Each of a toy quadcopter's four motor towers needs a removable lid that keeps a 5.6 g motor from rising out of gear and covers its leads; 400,000 are wanted a year. In mm, with x outward from the rotor axis and z from the ground, the 8.5 diameter can stands at x = -12.65 with its top at z = 39.4, the tower's mouth is at z = 38.4, and two 0.7 leads cross the can's top to a duct 3.2 wide that ends at x = -18.5. A 1.4 x 4 thread-forming screw comes from below at x = -5.2, through a seat 1 thick whose upper face is at z = 34.5 in a round pocket of 3.4; the blades sweep above z = 42, a radius of 3 round the rotor axis stays free, and the can may reach 70 °C.

The lid has to hold the can down and still leave the leads room. Its roof over the can is 1 mm thick and bears at z = 39.4. Over the duct it rises into a hood with 0.8 mm of space for the 0.7 mm leads, and tops out at z = 41.2, below the blades.

The screw lies 7.45 mm from the motor's axis, so an ear bridges across to it. From the ear a 3.1 mm boss drops into the pocket and locates the cap. The screw engages the boss for 3 mm, in a 1.1 mm pilot 4.3 mm deep. Nothing of the fastening shows from above.

ABS, injection moulded, suits the shape: the mould parts at the rim, and its core forms the can's recess, the lead space and the pilot, all in one direction. ABS also stays below its softening point at the 70 °C expected.

CAD program (build123d, mm):

```python
"""Motor cap."""

import math
from functools import cache
from build123d import *

WALL = 0.9
DRAFT = 0.6  # ribs and bosses, degrees
PLAY = 0.1  # between mouldings
SMALL_PILOT_D = 1.1
SMALL_BOSS_D = 3.2
MODULE = 0.4
PINION_TEETH = 9
GEAR_TEETH = 54
MOTOR_X = -(MODULE * (PINION_TEETH + GEAR_TEETH) / 2 + 0.05)
MOTOR_D = 8.5
MOTOR_L = 20
MOTOR_Z = 19.4  # the can's front face
MOTOR_TOP = MOTOR_Z + MOTOR_L
SEAM = 27
TOWER_R, LEAD_ROOM, TOWER_ROOF = 5.3, 0.8, 1
TOWER_TOP = MOTOR_TOP + LEAD_ROOM + TOWER_ROOF
TOWER_SEAM = MOTOR_TOP - 1  # under the motor's cap
EAR_X, EAR_Z, EAR_TOP = -5.2, 34.5, 39.8  # the cap's ear bridges to the screw, which comes from below
DUCT_X, DUCT_W = -18.5, 3.2  # lead duct behind the motor
CUT = Mode.SUBTRACT


def slope(degrees):
    return math.tan(math.radians(degrees))


def post(x, y, root, tip, d, draft=DRAFT, mode=Mode.ADD):
    """A round boss or cored hole of diameter d at its tip, drafted toward its root."""
    with BuildSketch(Plane.XY.offset(root)) as foot:
        with Locations((x, y)):
            Circle(d / 2 + abs(tip - root) * slope(draft))
    with BuildSketch(Plane.XY.offset(tip)) as head:
        with Locations((x, y)):
            Circle(d / 2)
    if draft:
        loft([foot.sketch, head.sketch], ruled=True, mode=mode)
    else:
        extrude(foot.sketch, tip - root, mode=mode)


def rib(x, y, root, tip, along_x, along_y, draft=DRAFT, radius=0, mode=Mode.ADD):
    """A rib or cored pocket of the given size at its tip, drafted toward its root."""
    grow, ends = abs(tip - root) * slope(draft), []
    for z, more in ((root, grow), (tip, 0)):
        with BuildSketch(Plane.XY.offset(z)) as end:
            with Locations((x, y)):
                if radius:
                    RectangleRounded(along_x + 2 * more, along_y + 2 * more, radius + more)
                else:
                    Rectangle(along_x + 2 * more, along_y + 2 * more)
        ends.append(end.sketch)
    loft(ends, ruled=True, mode=mode)


@cache
def tower_skin():
    with BuildPart() as hood:  # over the leads
        rib((DUCT_X + MOTOR_X + 1) / 2, 0, SEAM, TOWER_TOP, MOTOR_X + 1 - DUCT_X + 2 * WALL, DUCT_W + 2 * WALL, radius=1.5)
        fillet(hood.edges().group_by(Axis.Z)[-1], 1.1)
    with BuildPart() as tower:
        post(MOTOR_X, 0, SEAM, MOTOR_TOP + TOWER_ROOF, 2 * TOWER_R)
        fillet(tower.edges().group_by(Axis.Z)[-1], WALL)
        add(hood.part)
    return tower.part


def lead_duct():
    with BuildPart() as duct:
        rib((DUCT_X + MOTOR_X + 1) / 2, 0, SEAM, MOTOR_TOP + LEAD_ROOM, MOTOR_X + 1 - DUCT_X, DUCT_W, radius=0.6)
    return duct.part


@cache
def make_motor_cap():
    """With the cap off, the motor and its leads come out upward, past the gear."""
    rim = TOWER_SEAM + PLAY
    with BuildPart() as ear:
        rib(EAR_X - 1.3, 0, rim, EAR_TOP, SMALL_BOSS_D + 2.6, SMALL_BOSS_D, draft=1.5, radius=SMALL_BOSS_D / 2 - 0.05)
        fillet(ear.edges().group_by(Axis.Z)[-1], 0.4)
    with BuildPart() as cap:
        add(tower_skin())
        split(bisect_by=Plane.XY.offset(rim))
        add(ear.part)
        post(EAR_X, 0, rim, EAR_Z, SMALL_BOSS_D - 0.1, draft=0.5)
        post(EAR_X, 0, EAR_Z, EAR_TOP - TOWER_ROOF, SMALL_PILOT_D, draft=0.5, mode=CUT)
        post(MOTOR_X, 0, rim, MOTOR_TOP, MOTOR_D + 0.2, draft=5, mode=CUT)
        add(lead_duct(), mode=CUT)
    return cap.part


result = make_motor_cap()
```
